A sewer crawler raises its camera on two driven arms, and a passive link beside each arm keeps the camera level; we need 120 links a year, the same for left and right. The link joins two pivots 180 mm apart, each a 10 mm shoulder in a plastic bush of 12 mm outside diameter with room for 8 mm of link, and an M5 thread 18 mm from the camera's pivot must take an extra lamp. With the arms level, the overhanging camera pushes along the links with up to 600 N, which one link may have to take alone; it works in sewage and grit, and must stay within 18 mm of the line between its pivots to clear the next pivot's screw head, and on its lower side within 10.4 mm, to clear the front wheel's hub when the arms lie on their lower stop, 0.6° below level.

A push of 600 N is little for steel, so the bushes set the sizes. The 8 mm thickness fills the room for the link and keeps the pressure on the plastic to 600 / (10 × 8) = 7.5 MPa. A width of 20 mm leaves 4 mm beside each 12 mm bore. The push doesn't pass there, because each shoulder bears on the side of its bore that faces the other pivot; the weakest section it crosses is at the M5 thread, with 600 / ((20 − 5) × 8) = 5 MPa. A pull as strong would put 600 / (8 × 8) = 9.4 MPa beside the bores. Half the width, 10 mm, is only 0.4 mm inside the limit at the hub, so the bar can't be made wider.

The outline is a straight bar with round ends, 200 mm long. That suits laser cutting from stainless plate without any tool. The two bores are finished afterwards, because their distance must match the arms' for the camera to stay level.

The M5 thread goes right through on the centreline. With that, the bar has no left or right hand. A short screw keeps the thread clean while no lamp is fitted.

The part in build123d (millimetres):

```python
"""Levelling link."""

from functools import cache
from build123d import *

ARM = 180
ARM_T = 8
LINK_W = 20
PIVOT_BUSH_D = 12
LINK_SCREW = ARM - 18
TOP = (Align.CENTER, Align.CENTER, Align.MAX)


def drilled(d, depth):
    Cylinder(d / 2, depth, align=TOP, mode=Mode.SUBTRACT)


def bar(length, width):
    """A flat link along x between two round ends."""
    with BuildSketch() as sketch:
        SlotCenterPoint((length / 2, 0), (length, 0), width)
    return sketch.sketch


@cache
def make_levelling_link():
    with BuildPart() as link:
        extrude(bar(ARM, LINK_W), ARM_T)
        with Locations((0, 0, ARM_T), (ARM, 0, ARM_T)):
            drilled(PIVOT_BUSH_D, ARM_T)
        with Locations((LINK_SCREW, 0, ARM_T)):
            drilled(5, ARM_T)  # M5, for an auxiliary lamp; a screw keeps it clean
    return link.part


result = make_levelling_link()
```
